Two parallel scissor links, each 400 mm between its end pivots, stand with their inner faces 216 mm apart and are joined at mid-length by a pressed-in shaft. A second connection 100 mm from that shaft must turn the pair into a stiff frame, because a raised load may be pushed sideways with 200 N. Each link has two holes for M6 screws there, 20 mm apart along its length, and is about 32 mm wide. The connection must stay inside the links' width so that the lift can fold. A year's need is 1,000.

A sideways push racks the two links like a parallelogram, so the bar is bent in the plane of the frame. I therefore lay a flat bar with its broad side along the links: 35 mm that way and 15 mm through, which stays well within their 32 mm width when the lift folds.

If the bar alone had to resist 200 N over 400 mm, each end would see about 40 N m. That bends it at 13 MPa, and loads the two screws at each end with 2 kN, which M6 holds easily. Stiffness and square ends matter more than strength.

So it is 6061 flat bar, sawn and then milled to 216 mm. The milled ends set the links parallel. Each end has two M6 threads, 16 mm deep and 20 mm apart, tapped in a jig.

CAD program (CadQuery, mm):

```python
"""Tie bar."""

import cadquery as cq

INNER_X = 108
TIE_W = 35
TIE_T = 15
TIE_PITCH = 20
PITCH = {3: 0.5, 4: 0.7, 5: 0.8, 6: 1.0, 8: 1.25, 10: 1.5}
POINT = 0.3  # height of a drill's point, in diameters


def tapped(at, size, depth):
    """The room of a tapped hole that runs along -x from its mouth."""
    pilot = size - PITCH[size]
    pilot_depth = depth + 3 * PITCH[size]
    return (
        cq.Workplane("XY", origin=at)
        .polyline(
            [
                (0, 0),
                (0, size / 2),
                (-depth, size / 2),
                (-depth, pilot / 2),
                (-pilot_depth, pilot / 2),
                (-pilot_depth - POINT * pilot, 0),
            ]
        )
        .close()
        .revolve(360, (0, 0), (1, 0))
    )


TIE_BAR_TAPS = (
    tapped((INNER_X, TIE_PITCH / 2, 0), 6, 16)
    .mirror("XZ", union=True)
    .mirror("YZ", union=True)
)

result = cq.Workplane("XY").box(2 * INNER_X, TIE_W, TIE_T).cut(TIE_BAR_TAPS)
```
